A servo rotor has two rows of eight glued magnets. At each end of the magnets a small piece has to space one row evenly while the glue cures, and afterwards give the balancer somewhere to add weight. Each motor takes two, so 6,000 a year.

With z = 0 at the magnets' end face:
- Steel core: 14.96 mm, which leaves 0.02 all round for glue under a 15 mm bore.
- Magnets: arcs of 39° at 45° pitch, inner radius 7.5, outer radius 9.5, each row 15 long.
- A glass-fibre wrap of 19 mm inside diameter goes tightly over the magnets.
- At least 3.5 mm is free beyond the magnets' end.
- The stator's bore is 20 mm.

The piece is glued on. It turns at up to 6,000 r/min beside a winding at about 110 °C, and must not disturb the magnetic field.

Eight ribs on a thin ring do the spacing, and a moulding makes them all at the same pitch every time. PBT with 30% glass is non-magnetic and stands the heat beside the winding.

The magnets leave gaps of 6°. A rib 0.8 mm across fits there from a radius of 8.05, where the gap is 0.84, and reaches out to 9.45, just under the wrap. Further in, the gap soon gets too narrow for it. The ribs are 2.5 long: they only guide the magnets' ends, and the glue does the rest.

The ring behind them is 1.5 thick, 15 mm inside and 19 outside, flush with the magnets so that nothing comes nearer to the stator. Its plain back takes the balancing putty. The gate sits on the rim between two ribs, away from the faces that locate the magnets. Its stub is trimmed flush, as the rim runs only 0.5 mm from the stator's bore.

The part in build123d (millimetres):

```python
"""Magnet ring. One at each end of the magnets: its ribs set the pitch of one row, and its back takes the balancing putty."""

from build123d import *

def around(count, start=0.0):
    return [start + k * 360 / count for k in range(count)]


MAGNET_ANGLES = around(8)
CORE_D = 15
MAGNET_D = 19
MAGNET_RING_T, MAGNET_RIB = 1.5, (1.4, 0.8, 2.5)  # ribs that space the magnets: radial, across, long


def turned(outside, inside=()):
    """The half section of a turned piece: the outside from front to rear, and the bore likewise."""
    corners = [*outside, *inside[::-1]] if inside else [(0, outside[0][1]), *outside, (0, outside[-1][1])]
    with BuildSketch(Plane.XZ) as section:
        Polygon(*[(c[0] / 2, c[1]) for c in corners], align=None)
        for d, z, edge in (c for c in corners if len(c) > 2):
            corner = section.vertices().sort_by_distance((d / 2, z, 0))[0]
            (chamfer if edge[0] == "C" else fillet)(corner, float(edge[1:]))
    return section.sketch


def band(d1, d2, z, width):
    """The half section of a ring or groove between two diameters."""
    return turned([(max(d1, d2), z), (max(d1, d2), z + width)], [(min(d1, d2), z), (min(d1, d2), z + width)])


with BuildPart() as ring:
    revolve(band(CORE_D, MAGNET_D, -MAGNET_RING_T, MAGNET_RING_T), Axis.Z)
    with PolarLocations(MAGNET_D / 2 - 0.05, len(MAGNET_ANGLES), 180 / len(MAGNET_ANGLES)):
        Box(*MAGNET_RIB, align=(Align.MAX, Align.CENTER, Align.MIN))

result = ring.part
```
